- Leads the cables through the middle of a hollow reducer in a robot joint, and gives the joint's grease seal its running track.
- It turns with the reducer's output, at up to 33 rpm against the casting.
- Datum: the reducer's seat in the casting; positive toward the output.
- Output: bore 52 from 42 to 69, where it ends in a flat face. Beyond that is a 90 mm bore.
- Fast input shaft: bore 54 from -4 to 42. Its gear: bore 58 from -18 to -4.
- Seal: 50 x 72 x 8, from -33 to -25.
- Casting: passage of 53 mm, ending at -55.
- A plastic liner, 44 mm outside and 60 long, is pushed in from the -55 end.
- Grease outside, cables inside. Three joints per arm, 180 tubes a year.

The tube has to touch only the output, the seal and its liner. It is turned from C45 steel with a 44 mm bore for the liner. The outside is 49.96 mm where the seal runs, which leaves a 3 mm wall and 2 mm of air to the fast input shaft.

From 47 to 69 it grows to 52.05 mm, a press fit in the output. The 0.05 mm of interference gives about 28 MPa, and with friction of 0.1 it holds over 200 N m, far above a seal's drag. A 60 mm collar stops against the output's face and fixes the depth.

Seal track and press seat are ground. At 33 rpm the lip rubs at only 0.09 m/s, so the track needs no hardening. Both mouths are flared, so that no edge cuts the cables.

The part in CadQuery (millimetres):

```python
"""Cable tube."""

import cadquery as cq

SLIP = 0.04  # comes off a shaft or spigot that slides into its seat
PRESS = 0.05
MOTOR_SEAT = 55
TUBE_D = 50
TUBE_BORE = 44

CABLE_TUBE = [(TUBE_BORE + 3, -MOTOR_SEAT), (TUBE_D - 1.5, -MOTOR_SEAT), (TUBE_D - SLIP, 3 - MOTOR_SEAT), (TUBE_D - SLIP, 44), (TUBE_D + 2 + PRESS, 47), (TUBE_D + 2 + PRESS, 69),
              (60, 69), (60, 72), (TUBE_BORE + 4, 72), (TUBE_BORE, 69), (TUBE_BORE, 3 - MOTOR_SEAT)]

result = (
    cq.Workplane("XZ")
    .polyline([(d / 2, z) for d, z in CABLE_TUBE])
    .close()
    .revolve(360, (0, 0), (0, 1))
)
```
